A bait boat is carried by one handle, which folds flat for packing. The datum is the line through the handle's two pivots; heights are from that line.

- Pivots: 3 mm spring pins in two mounts, 61 mm to either side of the centreline.
- Each mount has a slot 8.6 mm wide, open aft and above. Its floor is 4.7 mm below the pivot and its rounded front end 4.65 mm ahead of it.
- The handle folds 90° aft and should stay where it is put.
- Folded, it must clear a hood that starts 27.9 mm aft and a cover whose top is 5 mm below the pivots.
- Upright, it needs at least 22 mm for fingers above a lid 6 mm below the pivots.
- 100 N upward at its middle.
- Rain and wet hands.
- 20,000 a year.

One length of 8 mm stainless rod, bent twice and polished, makes a handle with no joints to rust. Treated as a simple beam over its 122 mm span, the bar sees 100 x 122 / 4 = 3,050 N mm, or 61 MPa. Strength would allow a thinner rod, but 8 mm is kinder to the fingers and fills the slots with 0.3 mm a side.

The bar's centre is 23.5 mm from the pivots. Folded, its far side reaches 27.5 mm aft, just short of the hood. Upright, it leaves 25.5 mm for fingers above the lid. The corners are bent to a 13 mm centreline radius.

Each leg runs 4 mm past its pivot. A square end would strike the mount as the handle folds, so the ends are chamfered by 2.8 mm, which keeps their sweep to a 4.2 mm radius. The 3 mm pin holes are drilled after bending, so that they line up. The spring pins supply the friction.

The part in OpenSCAD (millimetres):

```openscad
// Handle.

$fn = 96;

MOUNT_X = 61;
HANDLE_D = 8;
HANDLE_RISE = 23.5;
HANDLE_R = 13;
HANDLE_TAIL = 4;
HANDLE_CHAMFER = 2.8;
PIVOT_D = 3;

eps = 0.01;

// Upright leg with a chamfered foot
module leg() {
    r = HANDLE_D / 2;
    top = HANDLE_RISE - HANDLE_R + eps;
    rotate_extrude()
        polygon([
            [0, -HANDLE_TAIL],
            [r - HANDLE_CHAMFER, -HANDLE_TAIL],
            [r, -HANDLE_TAIL + HANDLE_CHAMFER],
            [r, top],
            [0, top]
        ]);
}

// Quarter bend from the leg into the grip
module bend() {
    rotate([90, 0, 0])
        rotate_extrude(angle = 90)
            translate([HANDLE_R, 0])
                circle(d = HANDLE_D);
}

module grip() {
    translate([0, 0, HANDLE_RISE])
        rotate([0, 90, 0])
            cylinder(d = HANDLE_D, h = 2 * (MOUNT_X - HANDLE_R + eps), center = true);
}

module handle() {
    difference() {
        union() {
            grip();
            for (side = [0, 1])
                mirror([side, 0, 0]) {
                    translate([MOUNT_X, 0, 0])
                        leg();
                    translate([MOUNT_X - HANDLE_R, 0, HANDLE_RISE - HANDLE_R])
                        bend();
                }
        }
        rotate([0, 90, 0])
            cylinder(d = PIVOT_D, h = 3 * MOUNT_X, center = true);
    }
}

handle();
```
